This part locks a server sled in its chassis and lets go under one thumb. Measure X back from the sled's front face, Y from the outer face of its lower wall and Z from its floor, in mm.

- The wall is 1 thick, can be slotted, and is free for fixing from X 30 to 50.
- Chassis catch slots: Z 11.5 and 28, 3 deep beyond the wall, locking edge at X 4.5. The sled slides in toward +X over a lip and must lock by itself.
- The way out through the front panel is Y 1 to 7.7, above Z 15; the panel's edge at Y 7.7 is the stop.
- A thumb cap sits at X -25 to -9, centred on Y 9.2, Z 18.25. Its slot is 11.5 wide, ends at X -20 and is cut to suit this part's thickness.
- Release force at the cap: 20 N at most.
- Indoor air, frequent swaps.
- 30,000 a year.

One strip can be catch, spring and arm together, so I stamp it from hard 301 stainless, 0.9 mm thick, with bends of four thicknesses so that it doesn't crack.

A foot 12 mm wide on two 3 mm rivets, at X 35 and 43, holds it to the wall. From there it steps off the wall, runs forward 8.5 mm wide and steps up to the cap's level. Two legs fold down through the wall as hooks, 2.5 mm proud. Their fronts are square to lock; their rears slope at about 23 degrees to ride over the lip.

The run can lift 3.95 mm before it meets the stop, which draws the hooks' square fronts in by about 3 mm. With 52 mm from rivet to thumb this takes up to 20 N, as the folded hooks stiffen the run, but they are clear of the lip at 2.5 mm, for about 15 N. At the stop the bending stress is up to 20 x 47.5 / 1.15 = 825 MPa in the 8.5 mm strip where the foot begins, and 20 x 52 / 1.19 = 875 MPa through the rivet hole if its head gave no help.

Riding over the lip is harder on it: a lip close to the wall presses the hooks in by 2.5 mm, only 26.5 mm from the rivet. With a foot no wider than the run that would take about 40 N and make up to 40 x 26.5 / 0.716 = 1,480 MPa through the hole without the head's help. The strip's strength is about 1,400 MPa, so the foot is 12 mm wide from X 31.5 back, just behind the bend, with a 1 mm radius in each shoulder. That also stiffens the root, so the lip takes about 45 N. It makes 45 x 26.5 / 1.19 = 1,000 MPa through the hole, and 45 x 22 / 1.15 = 860 MPa in the 8.5 mm strip where the foot begins. Life still needs a test.

The tip widens to 11.5 mm and has four 0.3 mm teeth that bite into the cap.

The part in CadQuery (millimetres):

```python
"""Latch."""

from math import atan2, hypot, tan
import cadquery as cq

HEIGHT = 42.5
T = 1.0  # the sled's wall
CLEAR_D = 3.2
LATCH_T, LATCH_Z = 0.9, (15.5, 24)
LATCH_R = 4 * LATCH_T
LATCH_RIVETS, LATCH_END, LATCH_ROOT = (35, 43), 48, 30
FOOT_X, FOOT_W, FOOT_R = LATCH_ROOT + 1.5, 12, 1  # its shoulders stay behind the bend
LATCH_RUN_Y, LATCH_TIP_Y, LATCH_KNEE_X, LATCH_STEP_X = 3.3, 9.2, 18, (-2.5, -6.5)
HOOK_X = (4.5, 15)
HOOK_OUT = 2.5
HOOK_Z = (LATCH_Z[0] - LATCH_R - LATCH_T / 2, LATCH_Z[1] + LATCH_R + LATCH_T / 2)  # spread by the hard strip's bends
CAP_X = (-25, -9)
CAP_Z = (10.5, 26)
CAP_WALL = 2
TIP_X, TIP_Z = CAP_X[0] + 5, (CAP_Z[0] + CAP_WALL, CAP_Z[1] - CAP_WALL)
TOOTH, TOOTH_X = (2, 0.3), (TIP_X + 1, TIP_X + 5)


def block(xs, ys, zs):
    """A box between three pairs of limits."""
    size = [abs(b - a) for a, b in (xs, ys, zs)]
    return cq.Workplane().box(*size, centered=False).translate((min(xs), min(ys), min(zs)))


def around(middle, size):
    return middle - size / 2, middle + size / 2


half = LATCH_T / 2
foot = T + half

# the strip's outline, with sharp corners on both sides of its middle line
upper, lower = [(LATCH_END, foot + half)], [(LATCH_END, foot - half)]
for low, high in (
    ((LATCH_ROOT, foot), (LATCH_KNEE_X, LATCH_RUN_Y)),
    ((LATCH_STEP_X[0], LATCH_RUN_Y), (LATCH_STEP_X[1], LATCH_TIP_Y)),
):
    shift = half * tan(atan2(high[1] - low[1], low[0] - high[0]) / 2)
    for x, y in (low, high):
        upper.append((x + shift, y + half))
        lower.append((x - shift, y - half))
upper.append((TIP_X, LATCH_TIP_Y + half))
lower.append((TIP_X, LATCH_TIP_Y - half))

latch = (
    cq.Workplane("XY", origin=(0, 0, LATCH_Z[0]))
    .polyline(upper + lower[::-1])
    .close()
    .extrude(LATCH_Z[1] - LATCH_Z[0])
)

# round the inside and the outside of each bend
inside = [upper[1], lower[2], upper[3], lower[4]]
outside = [lower[1], upper[2], lower[3], upper[4]]
for corners, radius in ((inside, LATCH_R), (outside, LATCH_R + LATCH_T)):
    latch = (
        latch.edges("|Z")
        .filter(lambda e: any(hypot(e.Center().x - x, e.Center().y - y) < 0.01 for x, y in corners))
        .fillet(radius)
    )

# the foot is wider than the run, as the rivet holes weaken it; round shoulders keep it from cracking
latch = (
    latch.union(block((FOOT_X, LATCH_END), around(foot, LATCH_T), around(sum(LATCH_Z) / 2, FOOT_W)))
    .edges("|Y")
    .filter(lambda e: any(hypot(e.Center().x - FOOT_X, e.Center().z - z) < 0.01 for z in LATCH_Z))
    .fillet(FOOT_R)
)

latch = latch.union(block((TIP_X, CAP_X[1] - 0.5), around(LATCH_TIP_Y, LATCH_T), TIP_Z))

# they bite into the cap
for z, way in zip(TIP_Z, (-1, 1)):
    for x in TOOTH_X:
        tooth = (
            cq.Workplane("XZ", origin=(0, LATCH_TIP_Y - half, 0))
            .polyline([(x, z), (x + TOOTH[0], z), (x + TOOTH[0], z + way * TOOTH[1])])
            .close()
            .extrude(-LATCH_T)
        )
        latch = latch.union(tooth)

hook = (
    block(HOOK_X, (-HOOK_OUT, LATCH_RUN_Y + half), (HOOK_Z[0] - half, HOOK_Z[1] + half))
    .edges("|X and >Y")
    .fillet(LATCH_R + LATCH_T)
)
hollow = (
    block(HOOK_X, (-HOOK_OUT, LATCH_RUN_Y - half), (HOOK_Z[0] + half, HOOK_Z[1] - half))
    .edges("|X and >Y")
    .fillet(LATCH_R)
)
latch = latch.union(hook.cut(hollow))

# rides over the chassis lip; the square front locks behind it
ramp = (
    cq.Workplane("XY")
    .polyline([(HOOK_X[0] + 4, -HOOK_OUT), (HOOK_X[1], -HOOK_OUT), (HOOK_X[1], 0.3)])
    .close()
    .extrude(HEIGHT)
)
latch = latch.cut(ramp)

rivets = (
    cq.Workplane("XZ")
    .pushPoints([(x, sum(LATCH_Z) / 2) for x in LATCH_RIVETS])
    .circle(CLEAR_D / 2)
    .extrude(-(T + LATCH_T))
)
latch = latch.cut(rivets)

result = latch
```
